The operator of a small lathe reads the speed and hits the emergency stop on this part, which covers a sloping face 137 mm wide and 75.1 mm high. From the face's lower left corner, M4 threads lie 6.5 and 130.5 mm across and 8 and 67.1 mm up, and an opening behind runs from 12 to 125 mm across and 15 to 60 mm up. The stop needs a 22.5 mm hole, with a 46 mm disc in front and a block 30 mm wide and 36 mm high behind; the display snaps into a 56 × 24 mm window in a panel 1.5 mm thick, with a 62 × 30 mm frame in front and a 56 × 28 mm board behind; the stop's contact carries 230 V, and an earth wire with an M4 ring lug comes to the plate's back; 1,500 a year.

The display's snaps fix the thickness at 1.5 mm. I use 5052 aluminium, laser-cut flat and anodised, because this face is looked at all day and handled with oily fingers.

The plate is 137 × 73.1 mm, 1 mm short of the face at top and bottom, with corners rounded to 2 mm.

The rest is fitting two devices side by side. The stop goes left, 33 mm across and 34 mm up. Its block then spans 16 to 52 mm in height and just passes the opening. The display window is centred 95 mm across and 38 mm up, so its board ends 2 mm inside the opening's right edge. Between the stop's disc and the display's frame 8 mm remain.

Four 4.5 mm holes take the M4 screws. They don't earth the plate, because anodising insulates, and without an earth point of its own it would turn live if a 230 V wire came loose behind it. So before anodising, an M4 × 12 mm aluminium stud is welded to the back, 57.5 mm across and 24 mm up, midway between block and board, and masked in the bath so that the earth wire's lug meets bare metal.

CAD program (OpenSCAD, mm):

```openscad
// Display plate, seen from the front: x = 0 is the sloping face's right edge, so its lower left corner is at x = -137, y = 0. The plate's front is z = 0.

$fn = 96;

SHEET = 1.5;
CLEARANCE = 4.5;  // M4
HEAD_L = 137;
CASE_KNEE = 378.5;
CASE_TOP = 440;
CASE_LEAN = 35;
SLOPE_L = (CASE_TOP - CASE_KNEE) / cos(CASE_LEAN);
SLOPE_SCREWS = [for (x = [6.5 - HEAD_L, -6.5], y = [8, SLOPE_L - 8]) [x, y]];
STOP_BUTTON = [-104, 34];
DISPLAY = [-42, 38];
DISPLAY_HOLE = [56, 24];
EARTH_STUD = [-79.5, 24];
STUD = [4, 12];  // M4 aluminium weld stud: diameter, length with flange
WELD_FLANGE = [5.5, 1];  // diameter, height
eps = 0.01;

module oblong(u0, u1, v0, v1, r) {
    offset(r = r)
        translate([u0 + r, v0 + r])
            square([u1 - u0 - 2 * r, v1 - v0 - 2 * r]);
}

module holes(places, d, depth) {
    for (place = places)
        translate([place.x, place.y, -depth - eps])
            cylinder(d = d, h = depth + 2 * eps);
}

module weld_stud(place) {
    translate([place.x, place.y, -SHEET - WELD_FLANGE[1]])
        cylinder(d = WELD_FLANGE[0], h = WELD_FLANGE[1] + eps);
    translate([place.x, place.y, -SHEET - STUD[1]])
        cylinder(d = STUD[0], h = STUD[1]);
}

union() {
    difference() {
        translate([0, 0, -SHEET])
            linear_extrude(height = SHEET)
                difference() {
                    oblong(-HEAD_L, 0, 1, SLOPE_L - 1, 2);
                    translate(DISPLAY)
                        square(DISPLAY_HOLE, center = true);
                }
        holes(SLOPE_SCREWS, CLEARANCE, SHEET);
        holes([STOP_BUTTON], 22.5, SHEET);  // IEC 60947 22 device
    }
    weld_stud(EARTH_STUD);  // welded before anodising and masked in the bath
}
```
